Job: join one blade of an RJ45 plug to a circuit board, for 750 matings at 1.5 A. In mm, x is measured from the socket's face and z from the nose's underside.

The board lies at z 1.3 to 2.3 from x 4.9 back, with a 0.8 plated hole at x 6.7. A plastic bar will grip the contact from x 5.5 back, up to z 4.35. The blade comes in from the front and bears from above near x 7.5, pushing the contact down 0.2 to 0.7; aim for 1 to 2 N. The free end must stay in a slot 0.58 wide at x 8.5 to 9.5, whose roof rises from z 7.18 to 7.57.

The socket's front wall ends at x 1.1 and its floor lies just below z 1. Neighbouring contacts stand 1.02 away on each side. Each jack takes four of this contact, so plan for 8,000,000 a year.

There are only a few millimetres between hole and blade, too little for a straight spring of this force. I fold it into a hairpin: up from the board, over a knee, down at 40 degrees, round a loop at the front wall and back as a 7.5 arm rising at 24 degrees when free.

Spring-temper phosphor bronze strip, 0.5 thick, is stamped, plated and formed, with inner bends of 1.0, two thicknesses. The arm is 0.48 wide, leaving 0.05 a side in its slot.

The loop widens to 0.65, still 0.37 from its neighbour. The blade presses square to the sloping arm, which makes the lever 6.9 mm. At 2.2 N, the most it meets with the preload below, the loop sees 15.2 / 0.027 = 560 MPa before the effect of curvature and some 650 with it; 0.48 would give 760 before it. Gold over nickel protects the contact, thick only on the last 4 mm of the arm. The roof of the slot rises at 21.5 degrees, and an arm formed to the same angle only touches it and has no preload. The arm yields at about 2.3 N/mm, so the smallest push, 0.2, then gives only 0.5 N, half of what is asked. I therefore form the arm to rise at 24 degrees, and the program draws it free. In the socket the roof holds it 0.27 down at the blade, and the push of 0.2 to 0.7 gives about 1.1 to 2.2 N, slightly over the aim at the top. The force range is an estimate, to be tested, and the loop checked for set.

The part in CadQuery (millimetres):

```python
"""Short spring."""

from math import asin, atan2, cos, degrees, hypot, radians, sin
import cadquery as cq

NOSE_H = 16
NOSE_L = 12.3
BOARD_Z = 1.3
BOARD_T = 1
DECK_Z = BOARD_Z + BOARD_T
SPRING_T, SPRING_W, BEND_R, ARM_L, SLOPE, SPRING_OUT = 0.5, 0.48, 1, 7.5, 24, 0.2  # the arm is drawn free; its slot's roof, at 21.5 degrees, preloads it
LOOP_X, LOOP_Z, LOOP_W, WIDE_X, NARROW_X = 2.75, 3.3, 0.65, 3.4, 4  # wider round the loop, where the moment is greatest
SHORT_X = 6.7
BEND_MID = BEND_R + SPRING_T / 2
BEND_OUT = BEND_R + SPRING_T


def spring_leg(tail_x):
    """The angle at which a spring's leg falls from the knee on the board to the loop."""
    run, rise = tail_x - BEND_MID - LOOP_X, DECK_Z - LOOP_Z
    tilt = asin(2 * BEND_MID / hypot(run, rise))
    return degrees(atan2(rise, run) + tilt)


def polar(centre, r, angle):
    """The point at a distance and an angle from a centre."""
    return centre[0] + r * cos(radians(angle)), centre[1] + r * sin(radians(angle))


tail_x = SHORT_X

dip = spring_leg(tail_x)
knee = (tail_x - BEND_MID, DECK_Z)
loop = (LOOP_X, LOOP_Z)
knee_end, knee_mid = 90 + dip, (90 + dip) / 2
loop_start, loop_end = 270 + dip, 90 + SLOPE
loop_mid = (loop_start + loop_end) / 2
arm_in = polar(loop, BEND_R, loop_end)
arm_out = polar(loop, BEND_OUT, loop_end)

spring = (
    cq.Workplane("XZ")
    .moveTo(tail_x + SPRING_T / 2, BOARD_Z - SPRING_OUT)
    .lineTo(tail_x + SPRING_T / 2, DECK_Z)
    .threePointArc(polar(knee, BEND_OUT, knee_mid), polar(knee, BEND_OUT, knee_end))
    .lineTo(*polar(loop, BEND_R, loop_start))
    .threePointArc(polar(loop, BEND_R, loop_mid), arm_in)
    .lineTo(*polar(arm_in, ARM_L, SLOPE))
    .lineTo(*polar(arm_out, ARM_L, SLOPE))
    .lineTo(*arm_out)
    .threePointArc(polar(loop, BEND_OUT, loop_mid), polar(loop, BEND_OUT, loop_start))
    .lineTo(*polar(knee, BEND_R, knee_end))
    .threePointArc(polar(knee, BEND_R, knee_mid), (tail_x - SPRING_T / 2, DECK_Z))
    .lineTo(tail_x - SPRING_T / 2, BOARD_Z - SPRING_OUT)
    .close()
    .extrude(LOOP_W / 2, both=True)
)

edge = [(NOSE_L, SPRING_W / 2), (NARROW_X, SPRING_W / 2), (WIDE_X, LOOP_W / 2), (0, LOOP_W / 2)]
plan = (
    cq.Workplane("XY")
    .polyline(edge + [(x, -y) for x, y in reversed(edge)])
    .close()
    .extrude(NOSE_H)
)

result = spring.intersect(plan)
```
